This part holds two servo drives of a walking robot's leg as one rigid limb. The datum is the first drive's axis, y; the second axis is parallel, at x = 74 mm. Each case fills z ±10 and y ±20, with chamfered edges. It reaches 10 mm beyond its axis and 30 mm toward the other drive. Both y faces have M2 threads, 5 deep, 14 and 26 mm from the axis toward the other drive, at z = ±4.5.

On both faces a 20 mm disc turns about each axis. The forks on these discs have their inner faces at y = ±25, and nothing may touch them. Two leads run along the underside and must be held near x = 37 by a 2.5 mm cable tie.

A stalled drive puts 3.4 N m into its case. Use is indoors. We need 3,000 a year.

Two drives in line, with threads in both end faces, ask for a channel: two sides joined by a web over the top. I cut it from 1.5 mm 5052 aluminium and form it over a mandrel, which sizes the inside to 40.2 mm, 0.2 over the cases. Their chamfers lead them in.

Eight screws hold each case. Their holes lie 7.5 mm from the middle of the pattern, so stall puts 3400/(8 × 7.5) = 57 N on each. Screw heads end 23.2 mm from the middle, 1.8 short of the forks. Each side is cut back to an 11 mm radius round both axes, to clear the discs.

The tie's slot lies 2.5 mm above the lower edge, between the tails; elsewhere the case is only 0.1 mm behind the sheet. Counting just the 14 mm of each side above that slot, 3.4 N m gives 35 MPa, against a yield of 193.

The model, in build123d:

```python
"""Thigh. A channel over both servos. The lift axis is y; the knee lies along +x."""

from build123d import *

THIN = 1.5
M2_FREE = 2.4
THIGH_L = 74
SERVO_W = 20
SERVO_H = 40
SERVO_HOLES = [(-back, side * 4.5) for back in (14, 26) for side in (1, -1)]
HORN_CLEAR = 11  # radius that plates keep off a horn
TIE_SLOT = (3.5, 2.5)
THIGH_TIE = 2.5  # from the lower edge to the slot, between the two servos
THIGH_WEB_L, THIGH_TOP, THIGH_END = 40, 12, 9.5
THIGH_IN = SERVO_H / 2 + 0.1  # half its inside, which a mandrel sizes: 0.2 over the servos, whose chamfers lead in


def bend(plane, a, b, angle, t, r=None):
    """Adds the bend along the edge a-b of the sheet that lies on plane, its metal to the left of that edge. A positive angle folds
    toward the plane's z. Gives the flange's plane: origin in the middle of the edge, x from b to a, y away from the bend."""
    a, b, r = plane.from_local_coords(a), plane.from_local_coords(b), r or t
    edge = Plane((a + b) / 2, a - b, plane.z_dir)
    add(Solid.revolve(edge * Pos(Z=t / 2) * Rot(X=90) * Face.make_rect((a - b).length, t), abs(angle),
                      Axis(edge.from_local_coords((0, 0, t + r if angle > 0 else -r)), edge.x_dir * (1 if angle > 0 else -1))))
    centre = Pos(Z=t + r if angle > 0 else -r)
    return Plane(edge.location * centre * Rot(X=angle) * centre.inverse())


def tie_slot(mode=Mode.ADD):
    """For a tie over leads that run along x."""
    return RectangleRounded(*TIE_SLOT, 0.5, mode=mode)


def about(middle, size):
    return middle - size / 2, middle + size / 2


CUT = Mode.SUBTRACT

top, web = THIGH_TOP - 2 * THIN, about(THIGH_L / 2, THIGH_WEB_L)
with BuildPart() as part:
    side = Plane.XZ.offset(THIGH_IN)
    with BuildSketch(side) as sketch:
        with Locations((THIGH_L / 2, top)):
            Rectangle(THIGH_L - 2 * THIGH_END, top + SERVO_W / 2, align=(Align.CENTER, Align.MAX))
        fillet(sketch.vertices(), 1.5)
        with Locations((0, 0), (THIGH_L, 0)):
            Circle(HORN_CLEAR, mode=CUT)
        with Locations([(x, y) for back, y in SERVO_HOLES for x in (-back, THIGH_L + back)]):
            Circle(M2_FREE / 2, mode=CUT)
        with Locations((THIGH_L / 2, THIGH_TIE + (TIE_SLOT[1] - SERVO_W) / 2)):
            tie_slot(CUT)
    extrude(amount=THIN)
    with BuildSketch(bend(side, (web[1], top), (web[0], top), -90, THIN)):
        Rectangle(THIGH_WEB_L, THIGH_IN - THIN, align=(Align.CENTER, Align.MIN))
    extrude(amount=THIN)
    mirror(about=Plane.XZ)

result = part.part
```
